A carbon propeller with a foam core is screwed to a motor's bell. Its hub must not be crushed by the screw heads, so something has to lie between them.

- Propeller hub: 40 mm across, flat on top, bore 10 mm.
- Four M3 cap screws, heads 5.5 mm across, on a 23 mm circle, evenly spaced. They run through the hub into the bell.
- One M4 button-head screw on the axis, head 7.6 mm, runs into the motor's shaft. The shaft ends 0.2 mm below the hub's top.
- The propeller lifts with up to 98 N and turns at 2,940 rpm, so balance matters.
- It comes off for transport, in rain or mud.
- 400 a year.

Spread the load and keep it symmetrical: that is a round disc. I turn it from 6061-T6 and drill the holes in a jig, so it balances without further work. Then it is anodised, because bare aluminium corrodes against wet carbon.

The M3 heads reach out to 14.25 mm from the axis. A 30 mm disc with a 0.4 mm edge chamfer just supports them fully. It leaves out the rest of the 40 mm hub, where it would only add weight. At 98 N the lift presses on the hub with roughly 0.2 MPa, so the screws' own tension matters more.

Two millimetres of thickness lets the disc bridge the 10 mm bore, where the central screw pulls it toward the shaft. The holes are clearance, 3.4 mm for M3 and 4.5 mm for M4, so the disc does not disturb the propeller's centring. Four further 3 mm holes lie on a 20 mm circle.

The part in OpenSCAD (millimetres):

```openscad
// Hub plate.

$fn = 96;

LEAD_IN = 0.4;
CLEAR_3 = 3.4;
CLEAR_4 = 4.5;
HUB_PLATE_D = 30;
HUB_PLATE_T = 2;
SPARE_HOLE = 3;
SPARE_PCD = 20;
PROP_PCD = 23;
eps = 0.01;

module drill(d, depth) {
    translate([0, 0, -eps])
        cylinder(d = d, h = depth + 2 * eps);
}

module plate() {
    difference() {
        rotate_extrude()
            polygon([
                [0, 0],
                [HUB_PLATE_D / 2, 0],
                [HUB_PLATE_D / 2, HUB_PLATE_T - LEAD_IN],
                [HUB_PLATE_D / 2 - LEAD_IN, HUB_PLATE_T],
                [0, HUB_PLATE_T]
            ]);

        drill(CLEAR_4, HUB_PLATE_T);

        for (a = [45, 135, 225, 315])
            rotate([0, 0, a])
                translate([PROP_PCD / 2, 0, 0])
                    drill(CLEAR_3, HUB_PLATE_T);

        for (a = [0, 90, 180, 270])
            rotate([0, 0, a])
                translate([SPARE_PCD / 2, 0, 0])
                    drill(SPARE_HOLE, HUB_PLATE_T);
    }
}

plate();
```
